Guard posts round a machine, 1400 a year, each need a foot on a concrete floor. A 30 × 30 mm steel stub stands on the foot for good, and a 40 mm square post slips over it. Take the post's axis as datum; the side toward the machine is "behind". The stub reaches from 16 mm in front of the axis to 14 mm behind.

The floor in front is free for only 80 mm, as a mat's edging begins there. Behind, there is more room, but a duct hangs over it, and from 80 mm on you should stay below 50 mm in height.

Someone may lean on the fence: take 300 N at 1.5 m, forward or back. The site supplies M10 floor anchors, which must be reachable with a spanner while the post is up.

The mat's edging rules out a symmetrical foot, so I make it longer behind: 72 mm in front of the axis and 98 mm behind. It is 60 mm wide and 10 mm thick, with one 11 mm anchor hole at each end, 54 mm in front and 80 mm behind. Both lie far enough from the post for a spanner.

Leaning gives 300 × 1.5 = 450 N m. Tipping over either end, the far anchor has a lever of 152 mm and pulls with 3 kN. The worst bending comes when the foot presses on its rear edge, 84 mm from the stub: 2960 × 84 = 249 N m. With 60 × 10²/6 = 1000 mm³ that is 249 MPa. S235 would yield, so the plate is S355, which keeps it thin.

At this number a laser-cut blank with its holes finished in the same cut is the cheapest form. The stub is welded on top.

CAD program (build123d, mm):

```python
"""Post foot."""

from functools import cache
from build123d import *

CUT = Mode.SUBTRACT


def mid(span):
    return (span[0] + span[1]) / 2


def size(span):
    return abs(span[1] - span[0])


def grid(us, vs):
    return [(u, v) for u in us for v in vs]


def both(value):
    return -value, value


def point(axis, at, level):
    """The point at (u, v) across an axis: (y, z) for x, (x, z) for y, (x, y) for z."""
    return {"x": (level, *at), "y": (at[0], level, at[1]), "z": (*at, level)}[axis]


POST_FOOT_T = 10


def across(axis, level):
    """The sketch plane across an axis, and the sign of its normal along that axis."""
    return {"x": (Plane.YZ.offset(level), 1), "y": (Plane.XZ.offset(-level), -1), "z": (Plane.XY.offset(level), 1)}[axis]


def pull(sketch, axis, span, mode=Mode.ADD):
    """Extrudes a sketch along an axis over a span."""
    plane, sign = across(axis, span[0])
    extrude(plane * sketch, amount=sign * (span[1] - span[0]), dir=plane.z_dir, mode=mode)


def outline(corners):
    """A sketch through corners (u, v), or (u, v, radius) where one is rounded."""
    with BuildSketch(mode=Mode.PRIVATE) as sketch:
        Polygon(*[corner[:2] for corner in corners], align=None)
        for u, v, radius in (corner for corner in corners if len(corner) == 3):
            fillet(sketch.vertices().sort_by_distance((u, v, 0))[0], radius)
    return sketch.sketch


def oblong(us, vs, radius=0):
    """The corners of a rectangle."""
    return [(u, v, radius) if radius else (u, v) for u, v in ((us[0], vs[0]), (us[1], vs[0]), (us[1], vs[1]), (us[0], vs[1]))]


def prism(axis, corners, span, mode=Mode.ADD):
    pull(outline(corners), axis, span, mode)


def rounds(axis, d, places, span, mode=Mode.ADD):
    """Cylinders along an axis, one at each place."""
    with Locations(*[point(axis, at, mid(span)) for at in places]):
        Cylinder(d / 2, size(span), rotation={"x": (0, 90, 0), "y": (90, 0, 0), "z": (0, 0, 0)}[axis], mode=mode)


def holes(axis, d, places, span):
    rounds(axis, d, places, span, CUT)


@cache
def make_post_foot():
    with BuildPart() as foot:
        prism("z", oblong(both(30), (-72, 98), 5), (0, POST_FOOT_T))
        holes("z", 11, grid([0], (-54, 80)), (0, POST_FOOT_T))  # floor anchors
    return foot.part


result = make_post_foot()
```
